A cargo quadcopter stands on one thin leg under each motor. This part joins the leg to the motor mount. Datum: the mount's flat underside, on the rotor axis.
- The mount is 25 mm square with a 14 mm through-bore on the axis.
- Four M3 screws on a 25 mm circle, on the square's diagonals, come up from below through this part and the mount into the motor. Their heads are 5.7 across.
- The motor's turning shaft ends 1.3 mm above the datum, inside the bore.
- The leg is a plain 6 mm rod, vertical, on the axis.
- A hard landing pushes 340 N up the leg, with some side load.
- Used outdoors on grass and gravel; 1,200 a year.

The leg's push should go straight into the mount, and the leg must stay upright, so I want a deep seat under a broad flange. It is turned from 6061 bar, then the square flange is milled; tumbling and anodising follow.

A 13.95 mm pilot centres it in the mount's bore. It is only 1 mm high, which leaves 0.3 to the turning shaft. The flange is 2 mm thick and matches the mount's 25 mm square.

Below it the body is a cone, 18 mm at the top and 12 at the end, 19 below the datum. At 18 it clears the screw heads by 0.65 mm. The leg's seat is 15 deep and 6.1 wide, which gives the adhesive 0.05 mm all round and 280 mm² of bond. Landing load presses the rod against the seat's floor, with 5 mm of solid metal above it, so the glue need not carry it. Behind the mouth's chamfer the wall is still 3 mm.

The part in FreeCAD (millimetres):

```python
"""Leg socket."""

import math
import FreeCAD as App
import Part
from FreeCAD import Vector

M3_CLEAR = 3.2
LEAD_IN = 0.3
MOUNT_SIZE = 25
MOUNT_R = 3.7
SOCKET_FLANGE_T, SOCKET_TOP_D, SOCKET_END_D, SOCKET_L = 2, 18, 12, 19
LEG_SEAT_D = 6.1
LEG_SEAT_L = 15
PILOT_D, PILOT_H, PILOT_PLAY = 14, 1, 0.05
MOTOR_PCD = 25  # standard motor face: 4 x M3 on a 25 circle


def circle_of(radius, count, start=0):
    return [(radius * math.cos(a), radius * math.sin(a)) for a in (math.radians(start + 360 * k / count) for k in range(count))]


def section(points):
    """The half section (radius, height) of a turned piece."""
    return Part.Face(Part.makePolygon([Vector(r, 0, z) for r, z in points + points[:1]]))


MOTOR_HOLES = circle_of(MOTOR_PCD / 2, 4, 45)


def socket_flange():
    plate = Part.makeBox(MOUNT_SIZE, MOUNT_SIZE, SOCKET_FLANGE_T,
                         Vector(-MOUNT_SIZE / 2, -MOUNT_SIZE / 2, -SOCKET_FLANGE_T))
    corners = [e for e in plate.Edges if e.BoundBox.ZLength > SOCKET_FLANGE_T / 2]
    return plate.makeFillet(MOUNT_R, corners)


pilot = (PILOT_D - PILOT_PLAY) / 2
socket = section([(0, PILOT_H), (pilot - LEAD_IN, PILOT_H), (pilot, PILOT_H - LEAD_IN), (pilot, 0),
                  (SOCKET_TOP_D / 2, -SOCKET_FLANGE_T), (SOCKET_END_D / 2, -SOCKET_L), (0, -SOCKET_L)])
socket = socket.revolve(Vector(0, 0, 0), Vector(0, 0, 1), 360)
socket = socket.fuse(socket_flange()).removeSplitter()

end = Vector(0, 0, -SOCKET_L)
socket = socket.cut(Part.makeCylinder(LEG_SEAT_D / 2, LEG_SEAT_L, end))
socket = socket.cut(Part.makeCone(LEG_SEAT_D / 2 + LEAD_IN, LEG_SEAT_D / 2, LEAD_IN, end))
for x, y in MOTOR_HOLES:
    socket = socket.cut(Part.makeCylinder(M3_CLEAR / 2, SOCKET_FLANGE_T + 2, Vector(x, y, -SOCKET_FLANGE_T - 1)))

result = socket.removeSplitter()
Part.show(result)
```
